This pulley drives the hollow shaft that rolls a robot's forearm. A motor pulley with 28 teeth, and a flange on the housing's side only, turns it through an HTD belt of 3 mm pitch, 6 mm wide, at a reduction of 1.5:1.

Datum: the outer face of the shaft's rear bearing, which is flush with the housing. The bearing measures 25 × 32 mm, and its inner ring is 27.2 mm across. The shaft is 25 mm thick and ends 13.5 mm from the datum. Over its last 12 mm it has a flat, 12 mm from the axis. A DIN 471 circlip, 30 mm across without its lugs and 1.2 mm thick, sits with its inner face 10.5 mm from the datum. It has 0.1 mm of play in its groove, and must hold the shaft to the bearing through the pulley. The belt runs from 6 to 12 mm.

Cables turn round close behind the shaft's end, so nothing may stand past it. Peak torque is 1.2 N m at 4,000 rpm, reversing. 400 a year.

Length is the difficulty here: belt, locking and circlip have to share 13.5 mm. The reduction asks for 42 teeth, 39.3 mm across the tips. I sink the circlip in a recess 34.5 mm wide and 3 mm deep, which reaches under the teeth and leaves 1.1 mm below their grooves. The pulley then ends level with the shaft. The width is set by the circlip's lugs, which need 34.2 mm while it is spread over the shaft: a recess of 34 mm would be 0.2 mm too narrow.

On the bearing's side, a step 27 mm across and 1 mm long touches only the inner ring and keeps the rest off the housing. Next to it a 33 mm boss holds an M3 set screw that bears on the shaft's flat. It lies beside the belt, so it can be reached with the belt on. A keyway would weaken a hollow shaft for only 1.2 N m.

One flange, on the outer side, stands 2 mm above the teeth. The pulley is turned from aluminium to keep its inertia low, and its grooves are milled.

CAD program (CadQuery, mm):

```python
"""Pulley 42T. Its outer face, level with the shaft's end, is at z = 0, and the bearing's face at z = 13.5."""

import math
import cadquery as cq

# HTD3 belt
PITCH, WIDTH, CORD, ROOT, CORNER, DEEP, FLANGE, SCREW = 3, 6, 0.38, 0.91, 0.3, 1.28, 1, 3
BELT_PLAY, FLANK_ANGLE = 0.5, 7

TEETH, BORE, RIM = 42, 25, 2
BOSS = ((33, 4.5), (27, 1))
RECESS = (34.5, 3)  # the recess clears the circlip's lugs while it is spread
CHAMFER = 0.3

tip = TEETH * PITCH / math.tau - CORD
width = FLANGE + WIDTH + 2 * BELT_PLAY
shoulder = width + BOSS[0][1]
length = shoulder + BOSS[1][1]
bore = BORE / 2


def pulley_profile():
    """The turned profile of (radius, height)."""
    return [
        (bore, RECESS[1] + CHAMFER),
        (bore + CHAMFER, RECESS[1]),
        (RECESS[0] / 2, RECESS[1]),
        (RECESS[0] / 2, 0),
        (tip + RIM - CHAMFER, 0),
        (tip + RIM, CHAMFER),
        (tip + RIM, FLANGE),
        (tip, FLANGE),
        (tip, width - CHAMFER),
        (tip - CHAMFER, width),
        (BOSS[0][0] / 2, width),
        (BOSS[0][0] / 2, shoulder),
        (BOSS[1][0] / 2, shoulder),
        (BOSS[1][0] / 2, length),
        (bore + CHAMFER, length),
        (bore, length - CHAMFER),
    ]


def groove_points():
    """Where a groove's root, flank and rounded corner meet, on its left side, with the groove on +x."""
    sin, cos = math.sin(math.radians(FLANK_ANGLE)), math.cos(math.radians(FLANK_ANGLE))
    center = tip - DEEP + ROOT
    flank = math.sqrt((tip - CORNER) ** 2 - (ROOT + CORNER - center * sin) ** 2) - center * cos
    root = (center - ROOT * sin, ROOT * cos)
    top = (root[0] + flank * cos, root[1] + flank * sin)
    scale = tip / (tip - CORNER)
    crest = ((top[0] - CORNER * sin) * scale, (top[1] + CORNER * cos) * scale)
    return root, top, crest


def pulley_grooves():
    """The ring around the teeth, with the grooves between them."""
    root, top, crest = groove_points()

    def at(point, i, side=1):
        x, y, turn = point[0], side * point[1], math.tau * i / TEETH
        return x * math.cos(turn) - y * math.sin(turn), x * math.sin(turn) + y * math.cos(turn)

    ring = cq.Workplane("XY", origin=(0, 0, FLANGE)).circle(tip + 1).moveTo(*at(top, 0, -1))
    for i in range(TEETH):
        ring = (
            ring.lineTo(*at(root, i, -1))
            .tangentArcPoint(at(root, i), relative=False)
            .lineTo(*at(top, i))
            .tangentArcPoint(at(crest, i), relative=False)
            .tangentArcPoint(at(crest, i + 1, -1), relative=False)
            .tangentArcPoint(at(top, i + 1, -1), relative=False)
        )
    return ring.close().extrude(width)


pulley = cq.Workplane("XZ").polyline(pulley_profile()).close().revolve(360, (0, 0, 0), (0, 1, 0))
pulley = pulley.cut(pulley_grooves())

# The set screw: in the boss, beside the belt
lock = cq.Workplane("YZ", origin=(0, 0, width + 2)).circle(SCREW / 2).extrude(BOSS[0][0] / 2 + 1)

result = pulley.cut(lock)
```
